A camera head of up to 1.5 kg hangs from this shaft and turns endlessly about a vertical axis. Heights are from the face on which the head's 3 mm deck is held from below by four M3 screws on a 26 mm circle; the head's centre lies 65 mm under it. Two ball bearings guide the shaft: 17 × 26 × 5 mm centred at 10 mm, and 15 × 24 × 5 mm centred at 33.5 mm. Between them a magnet rotor of 17 mm bore sits from 15 to 27 mm, and a 15 mm bore sensor magnet from 38 to 43 mm.

A slip ring enters from above: its 8.5 mm body reaches down to 31.6 mm, and its 5 mm rotor, which turns with the shaft, to 22.6 mm. Its wires leave through the bottom. A catapult launch loads the head with 147 N sideways. 150 are made each year.

Sideways load decides the section. At the lower bearing the moment is 147 N × 75 mm = 11 N m; a 17 mm shaft with a 5.1 mm bore has 478 mm³, so it sees only 23 MPa. 7075-T6 aluminium is ample and light.

The shaft is turned, with both bearing seats and the bore cut in one chucking so that they share an axis. The seats are 0.008 mm over nominal for a light press fit. Between them the shaft is 16.96 mm, so that the larger bearing and the rotor slide on from above. A 19.4 mm shoulder stops the lower bearing, and a circlip groove above the upper one keeps the shaft from dropping out.

The bore is 10 mm down to a height of 30 mm, clear of the slip ring's fixed body, then 5.1 mm to hold its rotor. The flange is 34 mm across and 5 mm thick, which gives the M3 threads their length.

The model, in CadQuery:

```python
"""Pan shaft."""

import cadquery as cq

FLANGE_CIRCLE = 26
TIGHT = 0.004  # on the radius of a bearing's seat: k5
PAN_SHAFT = ([(17, 0), (17, 5), (9.7, 5), (9.7, 7.5), (8.5 + TIGHT, 7.5), (8.5 + TIGHT, 12.5), (8.48, 13), (8.48, 30.7), (8.2, 31),
              (7.5 + TIGHT, 31), (7.5 + TIGHT, 36.3), (7.48, 36.6), (7.48, 43.5), (7, 44)], [(2.55, 0), (2.55, 30), (5, 30), (5, 44)])  # seats of a 6803 and a 6802
PAN_GROOVE = (14.3, 36, 1.1)  # DIN 471, 15 mm


def turned(outside, bore=(), groove=None):
    piece = (
        cq.Workplane("XZ")
        .polyline([*outside, *bore[::-1]])
        .close()
        .revolve(360, (0, 0, 0), (0, 1, 0))
    )
    if groove:
        ring = (
            cq.Workplane("XY", origin=(0, 0, groove[1]))
            .circle(groove[0])
            .circle(groove[0] / 2)
            .extrude(groove[2])
        )
        piece = piece.cut(ring)
    return piece


holes = (
    cq.Workplane("XY")
    .polarArray(FLANGE_CIRCLE / 2, 45, 360, 4)
    .circle(3 / 2)
    .extrude(5)
)

result = turned(*PAN_SHAFT, PAN_GROOVE).cut(holes)
```
